An air-driven bellows pump needs a right-hand end head that closes its air cylinder, guides the moving frame and stands on the tray in acid fumes: 1,000 a year, plus as many left-hand ones, mirrored at the rear and without a vent. Outward from the cylinder's end face, about its axis, it meets a 128 mm cylinder bore, four 8 mm tie rods at ±56 mm both ways (1.6 kN each, on 18 mm springs), a 24 mm shaft bush and 28 mm seal, 18 mm link guards and bushes 83 mm above and below, and M8 studs 25 mm out, 52.5 mm each side and 112 mm down. A 120 mm plate stops 6.1 mm out with 2,650 N, a 186 x 25 mm yoke sweeps 30.5 to 75.5 mm under a cover, an M8 switch watches it 33.5 mm out, and air at 0.3 MPa (G1/4) and a vent (G1/8) connect at the rear.

Flange, feet and yoke housing in one piece make a casting. With 2,000 heads a year in two hands, one gravity die in A356 serves both: it casts an air boss on each side, and milling opens only the rear one. A fluoropolymer coat faces the fumes.

The flange is 13 mm thick, with a 127.8 mm spigot to centre the cylinder. A recess 7 mm deep lets the plate in, and a pad 0.9 mm high takes its blow near the shaft. The central boss rises to 22 mm to hold bush and seal in line.

Tie-rod holes have 20 mm counterbores, 3 mm deep, that seat the springs' washers. The housing drafts 1.5° from the flange, so it leaves the die.

The switch sits in a slot that lets it shift 2 mm either way. The feet have 10 mm slots, which give the M8 studs some play. Only this hand has the G1/8 vent port.

The model, in CadQuery:

```python
"""Right cylinder head."""

import cadquery as cq
from math import radians, sin, sqrt, tan

PLAY = 0.2
RUN = 0.1
EDGE = 0.5
M4 = 4
M4_DEPTH = 9
AXIS_H = 112
HEAD_W = 49
CYL_BORE = 128
CYL_L = 86.5
TIE_AT = 56
TIE_CLEAR = 9
COLLAR_W = 8
COLLAR_SPIGOT = 2.5
FOLDS = 9
FOLD_WALL = 1.5
FOLD_GAP = 1.7
BACKING_T = 5
END_T = 5.3
PLATE_T = 7
STROKE, OVERRUN = 21, 3  # between the switch points, and on to each stop
DRAFT, CAST_R, SPOT = 1.5, 2, 3  # spot: the counterbore for each tie rod's washer and first disc spring
FLANGE_T, FLANGE_HALF, FLANGE_RISE, FLANGE_KNEE = 13, 71, 5, 48
HOUSING_W, HOUSING_H, HOUSING_L, RIM = 64, 218, 69, 6.5
LEG_HALF, FOOT_IN, FOOT_OUT, FOOT_T, FOOT_L, FOOT_R = 45, 37, 70, 7.5, 35, 3
SLOT_W, SLOT_R, MOUNT_L, MOUNT_W = 10, 1, 288, 105  # for M8 bolts
PAD_D, SPIGOT_H, RECESS_D, RECESS = 40, 3.5, 122.5, 7  # stop pad, the cylinder's spigot and the room for the shaft plate
BOSS_W, BOSS_H, BOSS_TOP, LINK_BOSS_D = 34, 52, 22, 28
AIR_BOSS_D, AIR_BOSS_END, AIR_EDGE, AIR_FACE, AIR_OUT = 22, 72.5, 0.7, 71.5, 14.5
AIR_THREAD = 13.16
AIR_CORE = 11.8
AIR_DEPTH = 10
AIR_D = 10
AIR_AT = 50
VENT_THREAD = 9.73
VENT_AT = 59
VENT_UP = 63
WALL_FACE, SPOT_D, SMALL_SPOT_D = 29.5, 20, 16  # spot faces
SWITCH_UP = 20
SWITCH_SET = 2
SWITCH_SLOT = 8.5
SWITCH_SPOT_D = 24
SWITCH_WALL, SWITCH_FLAT, SWITCH_FLAT_R = 25, 15, 10  # the inner nut's seat
BUSH_D = 24
BUSH_FLANGE = 2
SEAL_BORE = 28
SEAL_W = 4
RETAINER_SCREWS = 40
YOKE_AT = 163
LINK_BUSH_L = 10
LINK_AT, GUARD_D, GUARD_BORE = 83, 18, 13
GUARD_IN = 8
SCREW_IN, SCREW_UP, SCREW_RIB_D = 4.5, 42, 11
TRAVEL = STROKE / 2 + OVERRUN
CYL_AT = HEAD_W / 2 + COLLAR_W
FLANGE_AT = CYL_AT + CYL_L
FOLD_PITCH = 2 * (FOLD_GAP + FOLD_WALL)
FOLD_START = COLLAR_W + COLLAR_SPIGOT
ROOTS = [FOLD_START + FOLD_GAP / 2 + k * FOLD_PITCH for k in range(FOLDS + 1)]
FLOOR = ROOTS[-1] + FOLD_GAP / 2
BELLOWS_L = FLOOR + BACKING_T + END_T
PLATE_AT = HEAD_W / 2 + BELLOWS_L
PAD_AT = PLATE_AT + PLATE_T + TRAVEL - FLANGE_AT
SWITCH_AT = YOKE_AT - STROKE / 2 - FLANGE_AT
PARTING = FLANGE_T - EDGE
TAPER = 2 * (HOUSING_L - PARTING) * tan(radians(DRAFT))
RIM_W, RIM_H = HOUSING_W - TAPER, HOUSING_H - TAPER
SIDES = (1, -1)
TIES = [(a * TIE_AT, b * TIE_AT) for a in SIDES for b in SIDES]
LINKS = [(0, s * LINK_AT) for s in SIDES]
RETAINER_HOLES = [(0, s * RETAINER_SCREWS / 2) for s in SIDES]
COVER_HOLES = [(a * round(RIM_W / 2 - SCREW_IN), b * SCREW_UP) for a in SIDES for b in SIDES]
COVER_HOLES += [(0, s * round(RIM_H / 2 - SCREW_IN)) for s in SIDES]


def rod(d, z0, z1, at=((0, 0),), on="XY"):
    """A round boss, or a hole, from z0 to z1 at each place on a plane."""
    return cq.Workplane(on).workplane(offset=z0).pushPoints(at).circle(d / 2).extrude(z1 - z0)


def rims(part, d, z):
    """The round edges of that diameter at that height."""
    return part.edges("%CIRCLE").filter(lambda e: abs(2 * e.radius() - d) < 0.001 and abs(e.Center().z - z) < 0.001)


def opening(inset=0):
    """The mouth of the end housing, between the ribs for the cover screws."""
    edge = RIM_W / 2 - RIM - inset
    reach = SCREW_UP + SCREW_RIB_D
    corners = cq.selectors.BoxSelector((-SCREW_RIB_D, -RIM_H, -1), (SCREW_RIB_D, RIM_H, 1))
    for s in SIDES:
        corners = corners + cq.selectors.BoxSelector((s * edge - 1, -reach, -1), (s * edge + 1, reach, 1))
    return (
        cq.Sketch()
        .slot(RIM_H - RIM_W, 2 * edge, angle=90)
        .push(COVER_HOLES)
        .circle(SCREW_RIB_D / 2 + inset, mode="s")
        .reset()
        .clean()
        .vertices(corners)
        .fillet(2 * CAST_R - inset)
        .reset()
    )


def make_casting():
    """Both cylinder heads come from this casting, which parts under the chamfer of the flange's outer face."""
    parting = cq.Workplane(origin=(0, 0, PARTING))
    floor = cq.Workplane(origin=(0, 0, FLANGE_T))
    rim = cq.Workplane(origin=(0, 0, HOUSING_L))
    sole, instep = -AXIS_H - 2, FOOT_T - AXIS_H

    depth = HOUSING_L - FLANGE_T
    bottom = opening(depth * tan(radians(DRAFT))).moved(cq.Location((0, 0, -depth)))
    room = (
        rim.placeSketch(opening(), bottom)
        .loft(ruled=True)
        .faces("<Z")
        .edges()
        .fillet(CAST_R)
        .union(rim.placeSketch(opening()).extrude(1))
    )

    foot = (
        parting.moveTo((FOOT_IN + FOOT_OUT) / 2, (sole + instep) / 2)
        .rect(FOOT_OUT - FOOT_IN, instep - sole)
        .extrude(FOOT_L - PARTING, taper=DRAFT)
        .faces(">Z")
        .edges("|Y")
        .fillet(FOOT_R)
        .faces(">Y")
        .edges("not <Z")
        .chamfer(EDGE)
    )

    # the flange's outline runs into the round ends of the housing
    end_r, end_at = HOUSING_W / 2, (HOUSING_H - HOUSING_W) / 2
    end_x = sqrt(end_r**2 - (instep + end_at) ** 2)
    half = [
        (end_x, instep), (FOOT_IN, instep), (FOOT_IN, sole), (FOOT_OUT, sole), (FOOT_OUT, instep), (LEG_HALF, instep),
        (LEG_HALF, -FLANGE_HALF), (FLANGE_HALF, -FLANGE_HALF), (FLANGE_HALF, FLANGE_HALF), (FLANGE_KNEE, FLANGE_HALF),
        (end_r, FLANGE_HALF + FLANGE_RISE), (end_r, end_at),
    ]
    other_half = [(-x, y) for x, y in reversed(half)]
    outline = (
        cq.Workplane()
        .polyline(half)
        .threePointArc((0, HOUSING_H / 2), other_half[0])
        .polyline(other_half[1:], includeCurrent=True)
        .threePointArc((0, -HOUSING_H / 2), half[0])
        .close()
        .val()
    )
    knees = cq.selectors.BoxSelector(
        (LEG_HALF - 1, sole, -1), (FLANGE_KNEE + 1, FLANGE_HALF + 1, 1)
    ) + cq.selectors.BoxSelector((-FLANGE_KNEE - 1, sole, -1), (1 - LEG_HALF, FLANGE_HALF + 1, 1))
    flange = (
        cq.Sketch()
        .face(outline)
        .vertices(">X or <X")
        .fillet(FLANGE_HALF - TIE_AT)
        .reset()
        .vertices(knees)
        .fillet(CAST_R)
        .reset()
    )
    plate = parting.placeSketch(flange).extrude(PARTING, taper=DRAFT).mirror("XY", (0, 0, PARTING))

    air_draft = (
        parting.rect(2 * AIR_BOSS_END, 2 * AIR_BOSS_D)
        .extrude(AIR_BOSS_D, taper=DRAFT)
        .mirror("XY", (0, 0, PARTING), union=True)
    )
    air_boss = (
        rod(AIR_BOSS_D, -AIR_BOSS_END, AIR_BOSS_END, [(0, FLANGE_T)], "YZ")
        .faces("|X")
        .edges()
        .chamfer(AIR_EDGE)
        .intersect(air_draft)
    )

    # coves between housing and flange
    side, top, dip = HOUSING_W / 2 + CAST_R - RUN, FLANGE_T + CAST_R, CAST_R * sin(radians(45))
    coves = (
        cq.Workplane("XZ", origin=(0, FLANGE_HALF, 0))
        .moveTo(-side, FLANGE_T)
        .lineTo(side, FLANGE_T)
        .threePointArc((side - dip, top - dip), (side - CAST_R, top))
        .lineTo(CAST_R - side, top)
        .threePointArc((dip - side, top - dip), (-side, FLANGE_T))
        .close()
        .extrude(2 * FLANGE_HALF)
    )

    link_r, end = LINK_BOSS_D / 2, RIM_H / 2 - RIM
    link_boss = (
        floor.moveTo(-link_r, LINK_AT)
        .threePointArc((0, LINK_AT - link_r), (link_r, LINK_AT))
        .lineTo(link_r, end)
        .lineTo(-link_r, end)
        .close()
        .extrude(BOSS_TOP - FLANGE_T, taper=DRAFT)
    )

    recess = (
        cq.Workplane("XZ")
        .polyline([
            (0, RECESS),
            (RECESS_D / 2, RECESS),
            (RECESS_D / 2 + 2 * RECESS * tan(radians(2 * DRAFT)), -RECESS),
            (0, -RECESS),
        ])
        .close()
        .revolve(360, (0, 0, 0), (0, 1, 0))
        .faces(">Z")
        .edges()
        .fillet(CAST_R)
    )
    pad_h = RECESS - PAD_AT
    pad = rod(PAD_D, PAD_AT, PAD_AT + 2 * pad_h).faces("<Z").edges().chamfer(pad_h)

    boss_foot = cq.selectors.BoxSelector(
        (-BOSS_W / 2 - 1, -BOSS_H / 2 - 1, FLANGE_T - 0.1),
        (BOSS_W / 2 + 1, BOSS_H / 2 + 1, FLANGE_T + 0.1),
        boundingbox=True,
    )
    return (
        air_boss.union(plate)
        .union(parting.placeSketch(flange).extrude(EDGE, taper=45))
        .union(parting.slot2D(HOUSING_H, HOUSING_W, 90).extrude(HOUSING_L - PARTING, taper=DRAFT))
        .union(coves)
        .union(foot)
        .union(foot.mirror("YZ"))
        .cut(room)
        .union(floor.slot2D(BOSS_H, BOSS_W, 90).extrude(BOSS_TOP - FLANGE_T, taper=DRAFT))
        .edges(boss_foot)
        .fillet(CAST_R)
        .union(link_boss)
        .union(link_boss.mirror("XZ"))
        .union(rod(CYL_BORE - PLAY, -SPIGOT_H, 0))
        .cut(recess)
        .union(pad)
    )


def make_cylinder_head(rear):
    """rear: 1 or -1, the side of x that has the ports."""
    switch = cq.Plane((rear * SWITCH_WALL, SWITCH_UP, SWITCH_AT), (0, 0, 1), (rear, 0, 0))
    base = cq.Workplane("XZ", origin=(0, -AXIS_H, 0))
    slots = (
        base.pushPoints([(s * MOUNT_W / 2, FOOT_L) for s in SIDES])
        .slot2D(2 * (FOOT_L - (MOUNT_L / 2 - FLANGE_AT)) + SLOT_W, SLOT_W, 90)
        .extrude(-FOOT_T)
    )
    head = (
        make_casting()
        .cut(base.rect(2 * HOUSING_H, 2 * HOUSING_H).extrude(FOOT_T))
        .cut(slots)
        .edges("|Y")
        .filter(lambda e: abs(abs(e.Center().x) - MOUNT_W / 2) < SLOT_W and abs(e.Center().z - FOOT_L) < 0.01)
        .fillet(SLOT_R)
    )
    # round the slots' tops
    head = (
        head.edges()
        .filter(
            lambda e: e.geomType() == "ELLIPSE"
            and abs(abs(e.Center().x) - MOUNT_W / 2) < 0.1
            and -AXIS_H < e.Center().y < FOOT_T - AXIS_H
        )
        .chamfer(EDGE)
    )
    flats = head.faces("|Z").filter(lambda f: round(f.Center().z, 3) in (0, HOUSING_L)).vals() + head.faces("<Y").vals()
    head = head.newObject([edge for flat in flats for edge in flat.outerWire().Edges()]).chamfer(EDGE)

    head = (
        head.cut(rod(TIE_CLEAR, 0, FLANGE_T, TIES))
        .cut(rod(SPOT_D, FLANGE_T - SPOT, FLANGE_T, TIES))
        .cut(rod(BUSH_D, 0, BOSS_TOP))
        .cut(rod(SEAL_BORE, BOSS_TOP - SEAL_W - BUSH_FLANGE, BOSS_TOP))
        .cut(rod(M4, BOSS_TOP - M4_DEPTH, BOSS_TOP, RETAINER_HOLES))
        .cut(rod(GUARD_BORE, 0, BOSS_TOP, LINKS))
        .cut(rod(GUARD_D, 0, GUARD_IN + LINK_BUSH_L, LINKS))
    )
    head = (
        rims(head, GUARD_D, 0)
        .add(rims(head, SEAL_BORE, BOSS_TOP))
        .add(rims(head, CYL_BORE - PLAY, -SPIGOT_H))
        .chamfer(EDGE)
    )

    switch_flat = (
        cq.Workplane(origin=(0, 0, BOSS_TOP))
        .moveTo(rear * (SWITCH_WALL - SWITCH_FLAT_R), SWITCH_UP)
        .slot2D(SWITCH_FLAT + 2 * SWITCH_FLAT_R, 2 * SWITCH_FLAT_R, 90)
        .extrude(HOUSING_L)
    )
    return (
        head.cut(rod(M4, HOUSING_L - M4_DEPTH, HOUSING_L, COVER_HOLES))
        .cut(rod(AIR_D, 0, AIR_OUT, [(rear * AIR_AT, 0)]))
        .cut(rod(AIR_CORE, rear * (AIR_AT - AIR_CORE / 2), rear * AIR_FACE, [(0, AIR_OUT)], "YZ"))
        .cut(rod(AIR_THREAD, rear * (AIR_FACE - AIR_DEPTH), rear * AIR_FACE, [(0, AIR_OUT)], "YZ"))
        .cut(rod(2 * AIR_BOSS_D, rear * AIR_FACE, rear * (AIR_BOSS_END + 1), [(0, FLANGE_T)], "YZ"))
        .cut(switch_flat)
        .cut(cq.Workplane(switch).slot2D(2 * SWITCH_SET + SWITCH_SLOT, SWITCH_SLOT).extrude(RIM))
        .cut(rod(SWITCH_SPOT_D, WALL_FACE - SWITCH_WALL, 2 * RIM, on=switch))
    )


result = (
    make_cylinder_head(1)
    .cut(rod(VENT_THREAD, BOSS_W / 2, WALL_FACE, [(VENT_UP, VENT_AT)], "YZ"))
    .cut(rod(SMALL_SPOT_D, WALL_FACE, HOUSING_W / 2, [(VENT_UP, VENT_AT)], "YZ"))
)
```
